A robot's shoulder turns ±170° on its base, and this piece in the shoulder must stop it just beyond. Datum: the vertical turning axis, z from the floor, the piece on the +y side. A steel tooth on the base, 3.5° to each side of its middle, spans radius 59.5 to 71.5 mm and z = 182 to 186.5; its ring, 147 mm across, lies below z = 182. The piece slides along x, up to 18 mm each way, between two crush tubes. These are 12 mm across, with their axis at y = 82.3, z = 184. The aluminium housing offers room for its way out to y = 95 and from z = 168 to a lid at 192.5. The tooth pushes with 4.2 kN under full drive and 11 kN in a crash. 400 a year.

The tooth's radial flank meets the nose near its inner edge, at about y = 65, and the tubes resist at 82.3. So a crash twists the piece with 11 kN × 17.3 mm = 190 N·m. A keel 44 mm long takes this as 4.3 kN at its ends. It lies low, at z = 170 to 176, under the tubes. Radii of 7 mm, partly cut away by the tubes' seats, join it to the 16 mm body.

The nose is 11 mm wide, so contact comes at about 171.7°. Its underside at z = 182.5 clears the ring by 0.5 mm. At its root, 11,000 × 9.5 / (9.5 × 11² / 6) gives 545 MPa. That calls for 42CrMo4, quenched and tempered.

The body's inner side at y = 74.5 clears the ring by 1 mm. A flat seat in each flank, 12.2 mm across and 2 deep, centres a tube. All outlines rise in steps from one flat back, so the piece is milled from one side, and the seats from the two ends.

CAD program (build123d, mm):

```python
"""J1 stop dog. J1 is the shoulder's turning axis.
The solid has x as in the brief, its y is the height from the floor, and its z runs from the flat back, at the brief's y = 90, toward J1. The sizes below keep the brief's y and z."""

import math
from typing import NamedTuple
from build123d import *

PITCH = {2.5: 0.45, 3: 0.5, 4: 0.7, 5: 0.8, 6: 1.0, 8: 1.25, 12: 1.0, 16: 1.5}  # M12 and M16 are fine
WAYS = {"+X": (1, 0, 0), "-X": (-1, 0, 0), "+Y": (0, 1, 0), "-Y": (0, -1, 0), "+Z": (0, 0, 1), "-Z": (0, 0, -1)}


class Holes(NamedTuple):
    """Like holes whose mouths look toward `side` and lie at the coordinate `at`; points give the other two coordinates.
    kind: drilled, reamed or tapped through, dowel (reamed) or blind (tapped), faced (flat floor), milled, or bored (a fit, with a lead-in)."""

    side: str
    at: float
    points: list
    d: float
    depth: float
    kind: str = "drilled"

    @property
    def floor(self):
        return self.at - sum(WAYS[self.side]) * self.depth

    def centres(self, sunk=0):
        level, axis = self.at - sum(WAYS[self.side]) * sunk, "XYZ".index(self.side[1])
        return [(*p[:axis], level, *p[axis:]) for p in self.points]

    def places(self, sunk=0):
        return [Plane(c, z_dir=WAYS[self.side]).location for c in self.centres(sunk)]

    def floors(self):
        return self.places(self.depth)


def rounded(x0, x1, y0, y1, r):
    return [(x0 + r, y0 + r, r), (x1 - r, y0 + r, r), (x1 - r, y1 - r, r), (x0 + r, y1 - r, r)]


LEAD_IN = 0.5
POINT = math.tan(math.radians(20))  # a drill's point, to its radius
STOP_PLAY = 0.2
DOG_BACK = 90
DOG_ROOT = 7
DOG_KEEL, DOG_BODY, DOG_NOSE = (22, 170, 80), (8, 176, 74.5), (5.5, 182.5, 64)  # each: half its length, its underside, its side toward J1
CRUSH_TUBE, CRUSH_TUBE_AT, CRUSH_SEAT = (12, 1.5, 34), (82.3, 184), 2  # outside, wall, length; y and z; how deep it sits in the dog
PLINTH_TOP = 192


def wrap(circles):
    """Where a taut line arrives at, turns round and leaves each circle (x, y, r), anticlockwise; a negative r is a hollow."""
    normals = []
    for a, b in zip(circles, circles[1:] + circles[:1]):
        lean = max(-1, min(1, (a[2] - b[2]) / math.dist(a[:2], b[:2])))
        normals.append(math.atan2(b[1] - a[1], b[0] - a[0]) - math.acos(round(lean) if abs(lean) > 1 - 1e-9 else lean))
    arcs = []
    for (x, y, r), first, last in zip(circles, normals[-1:] + normals, normals):
        sweep = (last - first) % math.tau if r >= 0 else -((first - last) % math.tau)
        arcs.append([(x + r * math.cos(a), y + r * math.sin(a)) for a in (first, first + sweep / 2, last)])
    return arcs


def outline(circles, inset=0, bosses=(), boss=0):
    """The face inside that line, less round bosses on its edge."""
    circles = [(x, y, r - inset) for x, y, r in circles]
    with BuildSketch() as sketch:
        if len(circles) == 1:
            with Locations(circles[0][:2]):
                Circle(circles[0][2])
        else:
            arcs = wrap(circles)
            with BuildLine():
                for arc, following in zip(arcs, arcs[1:] + arcs[:1]):
                    if math.dist(arc[0], arc[2]) > 1e-4:
                        ThreePointArc(*arc)
                    if math.dist(arc[2], following[0]) > 1e-4:
                        Line(arc[2], following[0])
            make_face()
        if bosses:
            with Locations(*bosses):
                Circle(boss / 2, mode=Mode.SUBTRACT)
            offset(amount=-2.2)
            offset(amount=2.2)
    face = sketch.face()
    return face if face.normal_at().Z > 0 else -face


def turned(points, plane=Plane.XY):
    """The profile (radius, height) turned about the plane's normal."""
    with BuildPart() as part:
        with BuildSketch(Plane(plane.origin, plane.x_dir, -plane.y_dir)):
            with BuildLine():
                Polyline(*points, close=True)
            make_face()
        revolve(axis=Axis(plane.origin, plane.z_dir))
    return part.part


def sink(*patterns):
    """Cuts holes into the part that is being built."""
    for holes in patterns:
        r, depth = holes.d / 2, holes.depth
        shape = [(r, 0), (r, -depth), (0, -depth)]
        if holes.kind == "bored":
            shape = [(r + LEAD_IN, 0), (r, -LEAD_IN), *shape[1:]]
        if holes.kind in ("blind", "dowel"):
            core, run_out = (r - PITCH[holes.d] / 2, depth + 2 * PITCH[holes.d]) if holes.kind == "blind" else (r - 0.1, depth + 0.6)
            shape = [*shape[:2], (core, -depth), (core, -run_out), (0, -run_out - POINT * core)]
        cutter = turned([(0, 0), *shape])
        with Locations(*holes.places()):
            add(cutter, mode=Mode.SUBTRACT)


def j1_dog_tiers():
    """Keel, body and nose in the side view, each with its height over the dog's back."""
    (keel, bottom, _), (body, waist, _), (nose, chin, _), top, root = DOG_KEEL, DOG_BODY, DOG_NOSE, PLINTH_TOP, DOG_ROOT
    side = [(keel - 1, bottom + 1, 1), (keel - 1, waist - 1, 1), (body + root, waist + root, -root), (body - 1, top - 1, 1)]
    shapes = (side + [(-x, z, r) for x, z, r in side[::-1]], rounded(-body, body, waist, top, 1), rounded(-nose, nose, chin, top, 1))
    return [(shape, DOG_BACK - tier[2]) for shape, tier in zip(shapes, (DOG_KEEL, DOG_BODY, DOG_NOSE))]


DOG_SEATS = [Holes(side, k * (DOG_BODY[0] + DOG_ROOT), [(CRUSH_TUBE_AT[1], DOG_BACK - CRUSH_TUBE_AT[0])], CRUSH_TUBE[0] + STOP_PLAY, DOG_ROOT + CRUSH_SEAT, "faced") for side, k in (("+X", 1), ("-X", -1))]


def tiered(tiers, *holes):
    """A block of outlines that stand on z = 0, each higher than the one before and inside it."""
    with BuildPart() as part:
        for shape, height in tiers:
            extrude(outline(shape), height)
        sink(*holes)
    return part.part


result = tiered(j1_dog_tiers(), *DOG_SEATS)
```
